A 110 kW petrol engine drives a generator through a flexible coupling, in a drone's engine bay. The two housings don't match, and this part joins them. All diameters share the crankshaft's axis.

- Engine side: a flat bell face of 320 mm outside diameter with a 262 mm pilot recess 45 deep, and six M10 threads 22 deep on a 292 mm circle, every 60° from 0°.
- Generator side: a 250 mm face with a spigot 179.9 in diameter and 4 long, and six M8 threads 20 deep on a 216 mm circle, every 60° from 30°.
- The coupling's hub, 60 mm across, reaches into the middle.
- Torque peaks at 230 N m. The generator weighs 27 kg, and its far end rests on two rubber mounts.
- The shafts must line up, or the coupling wears.

One per aircraft, 40 a year.

Alignment matters most here, so both centring diameters come from one chucking on the lathe: a 261.9 mm spigot, 4 mm long, for the engine's recess, and a 180 mm bore for the generator's spigot. The engine face is turned in the same set-up, so it is square to both. The bore also clears the coupling's 60 mm hub.

The rest is a flat ring, 320 mm across and 15 mm thick. The two bolt circles allow a simple order of work. The M8 screws go in from the engine side first and hold the ring to the generator. The M10 screws then go in from the generator side, where their heads clear its 250 mm body by 13 mm.

Torque is a light load: 230 N m on the 216 mm circle is 355 N a screw. 6061-T6 keeps the ring to about 2.5 kg. The bolt holes are drilled in a jig.

The part in CadQuery (millimetres):

```python
"""Generator adapter."""

import cadquery as cq

ARMS = 6
BELL_D = 320
ADAPTER_T = 15
BELL_PCD = 292
BELL_PILOT = 262
GENERATOR_PCD = 216
GENERATOR_PILOT = 180
CLEAR = {4: 4.5, 5: 5.5, 6: 6.6, 8: 9, 10: 11}


def adapter_section():
    pilot, bore = BELL_PILOT / 2 - 0.05, GENERATOR_PILOT / 2
    return [(bore, -4), (pilot - 1, -4), (pilot, -3), (pilot, 0), (BELL_D / 2, 0), (BELL_D / 2, ADAPTER_T), (bore + 1, ADAPTER_T), (bore, ADAPTER_T - 1)]


result = (
    cq.Workplane("XZ")
    .polyline(adapter_section())
    .close()
    .revolve(360, (0, 0), (0, 1))
    .faces(">Z")
    .workplane(origin=(0, 0, ADAPTER_T))
    .polarArray(BELL_PCD / 2, 0, 360, ARMS)
    .hole(CLEAR[10])
    .faces(">Z")
    .workplane(origin=(0, 0, ADAPTER_T))
    .polarArray(GENERATOR_PCD / 2, 30, 360, ARMS)
    .hole(CLEAR[8])
)
```
